Design the pivot for a finger-operated safety catch on the latch lever of a drone's folding arm.

The catch is a fork whose two cheeks straddle the lever. Its outer faces are 44 mm apart, the lever between them is 32 mm wide, and all the holes are reamed to 6 mm. The axis stands within about 10 degrees of upright. A torsion spring with a 6.8 mm bore sits round the middle of the pivot.

- The catch must turn freely through 8.5 degrees.
- If someone pulls the locked lever with 100 N, the hook loads the pivot with up to 680 N, nearly all of it through the upper cheek, since the hook holds on that side only.
- It must come out in the field with simple tools, and must not drop out if its retainer is lost.
- Spray, dust and washing; no lubrication.
- 800 a year.

The load is small: even with all 680 N on the one shear plane at the upper cheek, 28 mm², it is about 24 MPa. Wear decides the material, because aluminium cheeks rock on the pin dry and with dust in the holes. I turn it from 420 stainless, harden it, grind the shank and passivate it.

The shank is 5.96 mm, which leaves 0.04 mm of play in the reamed holes. One end has a head 11 mm across and 2 mm high. It goes in from above, so the head still holds the pin if the retainer is lost. The other end has a groove of 5 mm diameter for a standard E-clip, which a screwdriver pushes off.

Between head and clip there are 44.3 mm for the 44 mm catch, so the cheeks are never pinched. A 0.5 mm chamfer at the tip helps it find the far cheek through the spring.

CAD program (build123d, mm):

```python
"""Catch pin."""

from math import radians, sin, tan
from build123d import *

CUT = Mode.SUBTRACT


def oblong(x0, y0, x1, y1, r=0):
    return [(x0, y0, r), (x1, y0, r), (x1, y1, r), (x0, y1, r)]


FORK_HALF = 39
PIN_D, PIN_BORE, LINK_D, PIN_PLAY, END_PLAY = 10, 5.5, 6, 0.04, 0.2
LATCH_HALF = 16
CATCH_OUT = 22
PINS = {"hinge": (PIN_D, 2 * FORK_HALF + END_PLAY, 15, 2, 8, 1.0), "link": (LINK_D, 2 * LATCH_HALF + END_PLAY, 11, 4, 5, 0.7), "catch": (LINK_D, 2 * CATCH_OUT + END_PLAY, 11, 2, 5, 0.7)}  # shank, grip, head, its height, DIN 6799 groove and clip


def rounds(corners):
    """For each corner (x, y, radius): where its round begins, its middle and its end."""
    for before, here, after in zip([corners[-1], *corners], corners, [*corners[1:], corners[0]]):
        p, r = Vector(*here[:2]), here[2] if len(here) > 2 else 0
        a, b = (Vector(*before[:2]) - p).normalized(), (Vector(*after[:2]) - p).normalized()
        half = radians(a.get_angle(b)) / 2
        yield (p + a * (r / tan(half)), p + (a + b).normalized() * (r / sin(half) - r), p + b * (r / tan(half))) if r else (p,)


def outline(corners):
    ends, edges = list(rounds(corners)), []
    for here, after in zip(ends, [*ends[1:], ends[0]]):
        if len(here) > 1:
            edges.append(Edge.make_three_point_arc(*here))
        if (after[0] - here[-1]).length > 1e-6:
            edges.append(Edge.make_line(here[-1], after[0]))
    return Face(Wire(edges))


def turned(profile, plane=Plane.XY, mode=Mode.ADD):
    """Revolves (radius, height) corners about the plane's normal."""
    return revolve(plane * (Plane.XZ * outline(profile)), Axis(plane.origin, plane.z_dir), mode=mode)


def barrel(d, start, end, at=((0, 0),), plane=Plane.XY, mode=Mode.ADD):
    add([plane * Pos(*p, start) * Solid.make_cylinder(d / 2, end - start) for p in at], mode=mode)


def pin_skin(kind):
    d, grip, head, high, _, clip = PINS[kind]
    r, tip = (d - PIN_PLAY) / 2, -grip - clip - 2.2
    return [(r - 0.5, tip), (r, tip + 0.5), (r, 0), (head / 2, 0), (head / 2, high - 0.5), (head / 2 - 0.5, high)]


def pin_groove(kind):
    _, grip, _, _, groove, clip = PINS[kind]
    return groove, -grip - 0.15 - clip, -grip - 0.1


kind = "catch"

skin, (groove, low, high), d = pin_skin(kind), pin_groove(kind), PINS[kind][0]
with BuildPart() as p:
    turned([(0, skin[0][1]), *skin, (0.3 * d, skin[-1][1]), (0, skin[-1][1] - 0.3 * d)])
    turned(oblong(groove / 2, low, d, high), mode=CUT)
    if kind == "hinge":
        barrel(PIN_BORE, skin[0][1], skin[-1][1], mode=CUT)

result = p.part
```
